This bracket holds the stepper that drives a belt along an engraver's base rail. Datum: x from the rail's centre line, positive to the right as one faces the rail's end, y outward from the rail's end face, z up from the table.

- Rail end: 30 wide, M3 threads at (x, z) = (10.5, 15) and (10.5, 22.5).
- Motor: NEMA 14, 35 square, pilot 22, four M3 on a 26 square. Shaft along x at y 30.5, z 26.7; mounting face at x −7, body on the far side. It must shift 1 mm either way along y.
- Belt: 6 wide about x 0, between z 19.9 and 33.5. Pull on the shaft 24 N toward the rail.
- Flat cable: 7.2 wide about x 11.8, lying on the rail's top at z 36.
- Cover screws, 2.9 mm, pass at (20.5, 19) and (−11, 50.5); the covers meet at y 2.
- Room: x −23 to 26, z 6 to 56.
- 4,000 a year.

Two faces at right angles are needed, one on the rail's end and one for the motor, so one piece of 2 mm DC01 is laser-cut, bent once at an inside radius of 2 mm and zinc-plated. The covers meet 2 mm from the rail, which is just the sheet's thickness.

The belt pulls toward the rail, so the 24 N presses the bracket against the rail's end. It acts a few millimetres beside the area where the plate bears, because the belt's window is there, and the two rail screws hold the small tilt that results.

Pilot and screw holes are slots with 2 mm of travel along the belt. A window 17 mm high cuts through the bend and leaves 1.7 mm above and below the belt. The cable's slot runs into that window, so the cable can be passed through the large opening and slid sideways onto the rail. The same plate has clearance holes for the cover screws, so covers and motor share one reference.

The model, in OpenSCAD:

```openscad
/*
Y motor bracket.

x and z are the brief's. y runs the other way, toward the rail: the covers meet at y = 0 and the rail ends at y = 2.
*/

$fn = 96;
eps = 0.01;

SHEET = 2;  // brackets
BEND_R = 2;
M3_CLEAR = 3.4;
RIBBON = 0.9;
PAD_H = 2;
FOOT_T = 4;
DECK = PAD_H + FOOT_T;
MOTOR_SIDE = 35;
MOTOR_HOLES = 26;
MOTOR_PILOT = 22;
TENSION = 2;  // length of the motor's slots
RAIL_TOP = DECK + 30;
Y_BELT_Z = 26.7;
BASE_PORTS = [[-10.5, 15], [10.5, 15], [10.5, 22.5]];  // the first two serve the rear, the last two the front
FRONT_SEAM = -118.5;
HOUSING = [-25, 28, DECK, 58];  // x and z
Y_MOTOR = -147;
Y_MOTOR_FACE = -7;
FRONT_SCREWS = [[20.5, 19], [-11, 50.5]];  // cover screws
LOOM_X = 11.8;
LOOM_Z = RAIL_TOP + RIBBON / 2;
LOOM_WAY = [LOOM_X - 5, LOOM_X + 5];  // room for the flat cable along x; its slot ends at the second value

knee = Y_MOTOR_FACE + SHEET + BEND_R;
low = Y_BELT_Z - MOTOR_SIDE / 2;
high = Y_BELT_Z + MOTOR_SIDE / 2;
motor = Y_MOTOR - FRONT_SEAM;
right = HOUSING[1] - 3;
top = HOUSING[3] - 3;

function unit(v) = v / norm(v);

// The points that round a right-angled corner p between its neighbours a and b.
function rounded(a, p, b, r) =
    let (u = unit(a - p), v = unit(b - p), steps = $fn / 4)
    r == 0 ? [p] : [
        for (i = [0:steps])
            let (t = 90 * i / steps)
            p + r * (u + v) - r * (v * cos(t) + u * sin(t))
    ];

// A right-angled polygon with one radius for each corner.
module outline(corners, r) {
    n = len(corners);
    polygon([
        for (i = [0:n - 1])
            each rounded(corners[(i + n - 1) % n], corners[i], corners[(i + 1) % n], r[i])
    ]);
}

module rect(box, r) {
    outline([[box[0], box[2]], [box[1], box[2]], [box[1], box[3]], [box[0], box[3]]], r);
}

// A section in x and z, extruded along y.
module along_y(start, end) {
    translate([0, end, 0])
        rotate([90, 0, 0])
            linear_extrude(end - start)
                children();
}

// The section of the right-angled bend, with short legs that reach into both sheets.
module bend(r = BEND_R, t = SHEET) {
    intersection() {
        difference() {
            circle(r + t);
            circle(r);
        }
        translate([-r - t, 0])
            square(r + t);
    }
    translate([0, r])
        square([eps, t]);
    translate([-r - t, -eps])
        square([t, eps]);
}

module slot(length, d) {
    hull()
        for (x = [-length / 2, length / 2])
            translate([x, 0])
                circle(d = d);
}

// NEMA 14 face, drawn out along the belt.
module motor_slots() {
    slot(TENSION, MOTOR_PILOT + 0.4);
    for (x = [-1, 1], y = [-1, 1])
        translate([x, y] * MOTOR_HOLES / 2)
            slot(TENSION, M3_CLEAR);
}

module cover_plate() {
    corners = [
        [knee, low], [14.5, low], [14.5, 14], [right, 14], [right, top],
        [-16, top], [-16, high + 2], [knee + 2, high + 2], [knee + 2, high], [knee, high]
    ];
    along_y(0, SHEET)
        difference() {
            outline(corners, [0, 1, 1, 1, 6, 2, 2, 0.9, 0.9, 0]);
            for (at = concat([BASE_PORTS[1], BASE_PORTS[2]], FRONT_SCREWS))
                translate(at)
                    circle(d = M3_CLEAR);
        }
}

module motor_plate() {
    translate([Y_MOTOR_FACE, 0, 0])
        rotate([90, 0, 90])
            linear_extrude(SHEET)
                difference() {
                    rect([motor - 18.5, -BEND_R, low, high], [3, 0, 0, 3]);
                    translate([motor, Y_BELT_Z])
                        motor_slots();
                }
}

difference() {
    union() {
        cover_plate();
        translate([knee, -BEND_R, low])
            linear_extrude(high - low)
                bend();
        motor_plate();
    }

    // the belt's window
    translate([Y_MOTOR_FACE - eps, -7, Y_BELT_Z - 8.5])
        cube([5 - Y_MOTOR_FACE + eps, 7 + SHEET + eps, 17]);

    // the loom slips in from there
    along_y(-eps, SHEET + eps)
        rect([1, LOOM_WAY[1], LOOM_Z - 2.5, LOOM_Z + 1.8], [0, 1, 1, 1]);
}
```
